- Mounts a 100 W servo motor in the side of a robot's forearm, where it drives the wrist by a belt.
- Datum: the motor axis and the floor of a pocket. X is the belt's direction.
- Pocket: 54 mm along X, 72 mm across, corners R6.5, 8 deep. M4 threads in its floor at X ±13, Y ±27.5. A window of X ±22.7, Y ±21.5 lets the motor through.
- Motor, below the plate: 40 mm square flange, pilot Ø30 × 2.5, four M4 screws from behind on Ø46 at 45°.
- The motor slides ±1.2 mm along X. An 80 N spring balance draws it while it is clamped.
- Belt line: 16.5 mm above the floor. Peak torque: 1 N m.
- Sealed, dry space. One per robot, 300 a year.

The pocket and the small motor set the size. At 44 × 66 mm the plate keeps 3.8 mm free at each end when fully slid, and 3 mm at each side, yet it rests on the floor beyond the window.

Loads are light: 80 N × 16.5 mm is 1.3 N m. The motor's M4 threads ask for more than strength does, and 5 mm of S235 gives them 1.25 diameters.

Laser cutting makes the outline, the four slots of 4.5 mm width and two 5.5 mm eyes. The Ø30 pilot is bored for its fit, the threads are tapped, and the plate is zinc plated.

The eyes lie at Y ±24, one on each side of the motor. On the belt's own line there is 7 mm between pilot and edge, so a 5.5 mm hole would leave 0.75 mm of metal each way. At the sides it leaves 6.2 mm.

The part in CadQuery (millimetres):

```python
"""J5 motor plate."""

import cadquery as cq

LEAD = 0.5  # lead-in chamfer of seats and spigots
CLEAR = {3: 3.4, 4: 4.5, 5: 5.5, 6: 6.6, 8: 9, 10: 11}
TENSION = 1.2  # a plate slides this far each way; a spring balance in its eyes draws it with 80 N while it is screwed down

# sliding motor plate; X is the way of the belt
thick = 5
length, width, corner = 44, 66, 5
slots = [(x, y) for x in (-13, 13) for y in (-27.5, 27.5)]
plate_screw = 4
eyes = [(0, -24), (0, 24)]

# motor
pilot, pcd, motor_screw = 30, 46, 4

piece = (
    cq.Workplane("XY")
    .rect(length, width)
    .extrude(thick)
    .edges("|Z")
    .fillet(corner)
)

# seat of the motor, with its lead-in
piece = (
    piece.faces(">Z")
    .workplane(origin=(0, 0, 0))
    .hole(pilot)
    .faces("<Z")
    .edges(cq.selectors.RadiusNthSelector(-1))
    .chamfer(LEAD)
)

result = (
    piece.faces(">Z")
    .workplane(origin=(0, 0, 0))
    .pushPoints(slots)
    .slot2D(2 * TENSION + CLEAR[plate_screw], CLEAR[plate_screw])
    .cutThruAll()
    .faces(">Z")
    .workplane(origin=(0, 0, 0))
    .pushPoints(eyes)
    .hole(thick + 0.5)
    .faces(">Z")
    .workplane(origin=(0, 0, 0))
    .polarArray(pcd / 2, 45, 360, 4)
    .hole(motor_screw)
)
```
